This cover closes the rear end of a wheel's gearmotor for good, and anchors the lead that leaves there. The arm swings, so the lead moves all the time, and pupils tug at it.

Datum: the housing's end plane, on the motor's axis.
- Housing: a tube of PA6-GF30, outside R13.84, inside R12.46 at its end. Four flutes for a screwdriver, at 55°, 125°, 235° and 305° from +x, cut its outside back to R13.55.
- Motor: its back, R8.5, lies 1 mm inside the end plane.
- Lead: passes 10.1 mm from the axis, on the −x side. A rubber sleeve moulded on it snaps into a 3.5 mm hole in a wall 1.3 mm thick; its inner lip has a radius of 2.2 mm.
- Arm: surrounds the housing with a bore that narrows to R13.97 at the cover, so the cover may not stand out beyond that. Its outer face can be seen.

We need four per robot, 80,000 a year.

The joint is never opened, so I weld it, and that calls for the housing's own material, PA6-GF30. It is a plain two-plate moulding.

The weld is ultrasonic. A disc that lay flat on the tube's end would melt only here and there, and couldn't be relied on to hold. So its inner face has a ridge of triangular section that melts first, all round at R13, 0.5 mm high and 0.6 mm wide at its foot. It stands 0.3 mm clear of the lips and 0.25 mm clear of the housing's flutes. Until it melts, the lips reach 0.4 mm into the tube, enough to centre the cap.

PA6 sets fast, so I count only the ridge's foot as welded, 0.6 mm wide. The lead pulls 2.9 mm from the ridge, and the disc is too thin to spread that all round, so I count only the nearest 9 mm of the ridge. If a pupil tugs at the lead with 100 N, that gives 100 N / (9 mm x 0.6 mm) = 19 MPa. PA6 without glass, and damp from the air, bears some 40 MPa. The disc also bends and prises at the weld, which this sum leaves out, so the first welded caps must be pulled at the lead with 100 N. Cap and housing must still be dry from the mould when they are welded, because damp PA6 foams in the weld.

The disc has the tube's radius of 13.84 mm, so nothing catches when the motor is pushed into the arm, and its outer edge is bevelled. It is 1.3 mm thick where the lead passes, as the sleeve's groove requires. The middle is recessed by 0.3 mm on the visible side.

Two lips, 1 mm thick and 0.9 mm high, centre the cap in the tube with 0.06 mm of play. Each covers 100° of arc. They leave the −x side free, so the sleeve's inner lip has room. At R11.4 and beyond they also stay clear of the motor, whose back lies only 1 mm away.

The part in CadQuery (millimetres):

```python
"""Drive cap."""

import math
import cadquery as cq

WALL = 1.6
TAIL_R = 14
LEAD_X = -10.1
RELIEF_R = 1.75
DRIVE_CAP_T = 1.3
RIDGE_R, RIDGE_W, RIDGE_H = 13, 0.6, 0.5  # melts first in the ultrasonic weld


def polar(r, angle):
    return r * math.cos(math.radians(angle)), r * math.sin(math.radians(angle))


def sector(r0, r1, middle, arc):
    a, b = middle - arc / 2, middle + arc / 2
    return (
        cq.Workplane("XY")
        .moveTo(*polar(r0, a))
        .lineTo(*polar(r1, a))
        .threePointArc(polar(r1, middle), polar(r1, b))
        .lineTo(*polar(r0, b))
        .threePointArc(polar(r0, middle), polar(r0, a))
        .close()
    )


def turn(*corners):
    """A profile of (radius, z) corners, revolved about Z."""
    return cq.Workplane("XZ").polyline(corners).close().revolve(360, (0, 0), (0, 1))


cap = turn((0, 0), (TAIL_R - 0.16, 0), (TAIL_R - 0.16, -0.9), (TAIL_R - 0.5, -DRIVE_CAP_T), (7.6, -DRIVE_CAP_T), (7.2, -1), (0, -1))
cap = cap.union(turn((RIDGE_R - RIDGE_W / 2, 0), (RIDGE_R + RIDGE_W / 2, 0), (RIDGE_R, RIDGE_H)))
for middle in (-105, 105):
    cap = cap.union(sector(TAIL_R - WALL - 1, TAIL_R - WALL, middle, 100).extrude(0.9))
cap = cap.cut(cq.Workplane("XY", origin=(LEAD_X, 0, -2)).circle(RELIEF_R).extrude(3))

result = cap
```
